This link lets a cabinet door open to 92° and then stops it. It joins a screw on the door to a screw on the cabinet.

- Both screws have a 6 mm shoulder, 3 mm long between seat and head.
- Distance between the two screws: 26.0 mm with the door shut, 269.5 mm at 92°. The link must allow everything between and stop the door at the larger value.
- It must not stop the door from shutting.
- Pull at the stop: 270 N, when someone leans on the open door.
- With the door shut, the free end must stay within 320 mm of the door's screw.
- 200 a year; indoors, opened for service only.

A flat bar with an eye and a long slot does this without a spring or a second joint. It is laser cut from 2.5 mm S235 and zinc plated, because paint would rub off in the slot. The thickness leaves 0.5 mm of play under the 3 mm shoulders.

Eye and slot are 6.25 mm wide for the 6 mm shoulders. The slot's far end meets the screw exactly at 269.5 mm, so it alone sets the door's angle. At the near end there are 2.3 mm to spare, so the door can shut fully.

The bar is 13 mm wide, which leaves 3.4 mm on each side of the slot. The pull gives 270 / (2 × 3.4 × 2.5) = 16 MPa. Beyond the slot's end, 5.5 mm of metal takes the stop. The tip lies 278 mm from the eye, inside the limit.

CAD program (build123d, mm):

```python
"""Door stay. Its eye, on the door, is the origin."""

from math import cos, dist, radians, sin
from build123d import *

SLIP = 0.02  # the screw's shoulder is this much under its nominal 6 mm
CAB_W = 322
FRONT_Y = -CAB_W / 2
DOOR_X = -13
DOOR_L = 318
HINGE_IN = 14
HINGE_BACK = 9
HINGE_X, HINGE_Y = DOOR_X - DOOR_L / 2 + HINGE_IN, FRONT_Y + HINGE_BACK
DOOR_SWING, STAY_R, STAY_W, STAY_T, STAY_PIN = 92, 180, 13, 2.5, 6  # a slotted stay ends the door's swing
STAY_POST_AT = (12, -128)


def polar(r, angle, about=(0, 0)):
    return about[0] + r * cos(radians(angle)), about[1] + r * sin(radians(angle))


STAY_PIVOT = (HINGE_X + STAY_R, HINGE_Y)
STAY_SLOT = dist(STAY_PIVOT, STAY_POST_AT), dist(polar(STAY_R, -DOOR_SWING, (HINGE_X, HINGE_Y)), STAY_POST_AT)
CUT = Mode.SUBTRACT

shut, open_ = STAY_SLOT
width = STAY_PIN + 0.25
with BuildPart() as stay:
    with BuildSketch():
        with Locations((open_ / 2 + 1, 0)):
            SlotCenterToCenter(open_ + 2, STAY_W)
        Circle(width / 2, mode=CUT)
        with Locations((open_ + (STAY_PIN - SLIP) / 2, 0)):
            SlotOverall(open_ - shut + width + 2, width, align=(Align.MAX, Align.CENTER), mode=CUT)
    extrude(amount=STAY_T)

result = stay.part
```
